Please design a landing leg for a 90 g quadcopter. Two are fitted to each aircraft, so 100,000 a year.

Datum: the vertical screw axis, and the flat seat under the arm, 27.2 mm above the floor. "Out" is the way the leg splays. The seat is at least 3.8 mm wide and runs from 9.5 mm in to 2.3 mm out. A socket in it, 3.5 mm deep, measures 6.16 x 3.96 mm and runs from 4.08 mm in to 2.08 mm out; it narrows by 0.55 degrees a side. A 2 x 8 mm thread-forming screw comes down the axis and reaches 6.6 mm below the socket's roof.

At the floor, 2.6 mm out, the leg carries a soft pad: a head 5 mm across and 1 mm high, with a 3.5 mm stem 4.2 mm long that wants a squeeze of a tenth.

The foot may be knocked with 10 N from any side.

The knock governs: 10 N at the floor, 27.2 mm below the seat, is 272 N mm. I choose PA6, which bends before it breaks and takes a thread-forming screw, and mould it in two halves that part on the leg's middle plane. Two slides form the bores at top and bottom.

A tenon of 6 x 3.8 mm fills the socket with at most 0.08 mm of play a side and stops the leg from turning. Across its thin side it sees 272 / 14.2 = 19 MPa. The tenon is 3.3 mm tall, 0.2 mm less than the socket's depth: at the full 3.5 mm, a few hundredths too much would hold the leg off its seat. The screw's pilot is 1.65 mm at its mouth and 7.1 mm deep. The screw goes 6.4 mm into it, so the point does not bottom.

Below the seat, an upright and a brace spread the load over the full 11.8 mm. The window between them saves material. Their edges slope 9 degrees from the middle plane, for easy release.

The foot is 5.6 mm across round a 3.1 mm socket, which squeezes the stem by 11%. The socket is 4.5 mm deep, so the pad's head seats before its tip does.

The model, in FreeCAD:

```python
"""Front leg. z = 0 is the floor, 27.2 mm below the seat; the screw's axis is z, and x points out."""

import math
import FreeCAD as App
import Part
from FreeCAD import Vector

LEAD = 0.3  # lead-in chamfer of bores and pins
FRONT_LEG = (24, -19, -48, 27.2)
LEG_THICK, LEG_TOP, LEG_SPLAY, LEG_KNEE = 3.8, (-9.5, 2.3), 2.6, 8
TENON = (-4, 2)
TENON_H = 3.3  # 0.2 short of the socket's roof, so that the leg meets its seat first
LEG_PILOT = 1.6
LEG_FOOT_D, LEG_FOOT_H = 5.6, 4.8
PAD_D = 5
PAD_H = 1
PAD_BORE = 3.1
PAD_DEPTH = 4.2


def turned(*points):
    """A profile of (radius, z), revolved about z."""
    corners = [Vector(r, 0, z) for r, z in points]
    return Part.Face(Part.makePolygon(corners + corners[:1])).revolve(Vector(0, 0, 0), Vector(0, 0, 1), 360)


def bore(x, y, z0, z1, d, taper=0, out=0):
    """A hole with a lead-in at its mouth at z0; its core pin goes on outside by out."""
    r, way = d / 2 - abs(z1 - z0) * math.tan(math.radians(taper)), math.copysign(1, z1 - z0)
    outside = [(0, z0 - way * out), (d / 2 + LEAD, z0 - way * out)] if out else [(0, z0)]
    return turned(*outside, (d / 2 + LEAD, z0), (d / 2, z0 + way * LEAD), (r, z1), (0, z1)).translated(Vector(x, y, 0))


def leg_bores(height):
    """The screw's pilot in the top, and the pad's socket in the sole."""
    return [bore(0, 0, height + TENON_H, height - 3.8, LEG_PILOT + 0.05, 0.55, out=30),
            bore(LEG_SPLAY, 0, PAD_H, PAD_H + PAD_DEPTH + 0.3, PAD_BORE, out=30)]


def outline(corners, y, inset):
    """A closed wire at y through anticlockwise corners (x, z, fillet radius), moved inwards by inset."""
    points = [Vector(x, y, z) for x, z, r in corners]
    count = len(points)
    ends, arcs = [], []
    for i, (x, z, r) in enumerate(corners):
        u = (points[i] - points[i - 1]).normalize()
        v = (points[(i + 1) % count] - points[i]).normalize()
        nu, nv = Vector(-u.z, 0, u.x), Vector(-v.z, 0, v.x)
        corner = points[i] + (nu + nv) * (inset / (1 + nu.dot(nv)))
        if not r:
            ends.append((corner, corner))
            arcs.append(None)
            continue
        turn = math.atan2(u.x * v.z - u.z * v.x, u.dot(v))
        radius = r - math.copysign(inset, inset * turn)
        half = abs(turn) / 2
        start = corner - u * (radius * math.tan(half))
        end = corner + v * (radius * math.tan(half))
        middle = corner + (v - u).normalize() * (radius * (1 / math.cos(half) - 1))
        ends.append((start, end))
        arcs.append(Part.Arc(start, middle, end).toShape())
    edges = []
    for i in range(count):
        if arcs[i]:
            edges.append(arcs[i])
        edges.append(Part.LineSegment(ends[i][1], ends[(i + 1) % count][0]).toShape())
    return Part.Wire(edges)


def drafted(corners, inset):
    """The outline drafted from the middle plane to both faces of the leg."""
    half = LEG_THICK / 2
    return Part.makeLoft([outline(corners, -half, inset), outline(corners, 0, 0), outline(corners, half, inset)], True, True)


def leg_body(height):
    inner, outer = LEG_TOP
    # an upright and a brace, with a window between them
    side = [(inner - 0.4, height + 1, 0), (inner + 1.4, height - 6, 6), (-3.2, LEG_KNEE - 2, 6),
            (LEG_SPLAY - 2, PAD_H + 1.5, 0), (LEG_SPLAY + 2.3, PAD_H + 1.5, 0),
            (LEG_SPLAY + 2.6, LEG_KNEE, 6), (outer + 0.8, height - 6, 6), (outer, height + 1, 0)]
    window = [(inner + 3.2, height - 2.4, 0.6), (-0.2, LEG_KNEE - 3, 0.6), (outer - 4.2, height - 2.4, 0.6)]
    draft = LEG_THICK / 2 * math.tan(math.radians(9))
    leg = drafted(side, draft).cut(drafted(window, -draft))
    leg = leg.cut(Part.makeBox(30, 10, 10, Vector(-15, -5, height)))

    top = PAD_H + LEG_FOOT_H
    foot = turned((0, PAD_H), (PAD_D / 2, PAD_H), (LEG_FOOT_D / 2, PAD_H + 1), (LEG_FOOT_D / 2, top),
                  (1.5, top + 1.8), (0, top + 1.8)).translated(Vector(LEG_SPLAY, 0, 0))

    tenon = Part.makeBox(TENON[1] - TENON[0], LEG_THICK, TENON_H + 1, Vector(TENON[0], -LEG_THICK / 2, height - 1))
    tenon = tenon.makeChamfer(LEAD, [e for e in tenon.Edges if e.CenterOfMass.z > height + TENON_H - 0.01])
    return leg.fuse([foot, tenon]).removeSplitter()


height = FRONT_LEG[3]

result = leg_body(height).cut(leg_bores(height))
Part.show(result)
```
